A latch on a pool robot's side hangs in bearings that are open below. Something has to close them once it is in. Take x outward from the robot's centre line, y along from the latch's middle, z up from the pool floor.
- Latch: 58 mm wide, turning on two 5 mm stubs at x 128, z 20.5, from y ±29 to ±33.5.
- Lifting loads go up into the tray; only the latch's weight and a careless push come down.
- Swung open by 79°, the latch's heel must come to rest against an edge at x 122.4.
- The tray has a pocket for this part: x 109.1 to 130.9, y ±35.4, roof at z 17.8, open at z 10.5, where nothing may stick out.
- Above that roof are solid blocks, 9.5 mm high, around x 115.5, y ±24.
- Make 60,000 a year.

Since the lifting load goes into the tray, a flat plate is enough. It is 3 mm ASA, injection moulded in a simple two-plate mould, and stands sun and chlorine on the robot's underside.

The plate is a shallow U, 70 mm long and 20.7 mm deep. Its two arms, 5.4 mm wide, pass under the stubs with 0.2 mm to spare, so the latch turns freely but can't drop out. Between them a gap of 59.2 mm lets the 58 mm latch swing, and the bottom of that gap is the edge at x 122.4 on which the open latch rests. One part thus closes the bearings and sets the opening angle.

Two 3.9 mm holes lie under the tray's solid blocks for thread-forming screws. Of the pocket's 7.3 mm depth, the plate takes 3 and a screw head 2.9, so the heads stay 1.4 mm inside.

The model, in OpenSCAD:

```openscad
// Latch retainer. Its arms keep the stubs in their bearings, and the open latch rests on its edge.
//
// x and y are measured as on the robot; z 0 is the plate's underside, 14.8 above the pool floor.

$fn = 96;

WALL = 3;
GAP = 0.3;
CLEAR_D = 3.9;
LATCH_W = 58;
PIVOT_X = 128;
STUB_D = 5;
RETAINER_X = 109.5;
RETAINER_W = 70;
RETAINER_SCREW = [115.5, 24];
STOP_X = 122.4;
SIDES = [1, -1];

end_x = PIVOT_X + STUB_D / 2 - GAP;

module rounded(w, l, r) {
    offset(r = r) offset(delta = -r) square([w, l], center = true);
}

module retainer() {
    linear_extrude(WALL)
        difference() {
            translate([(end_x + RETAINER_X) / 2, 0])
                rounded(end_x - RETAINER_X, RETAINER_W, 1);
            translate([STOP_X + 10, 0])
                square([20, LATCH_W + 4 * GAP], center = true);
            for (t = SIDES)
                translate([RETAINER_SCREW[0], t * RETAINER_SCREW[1]])
                    circle(d = CLEAR_D);
        }
}

retainer();
```
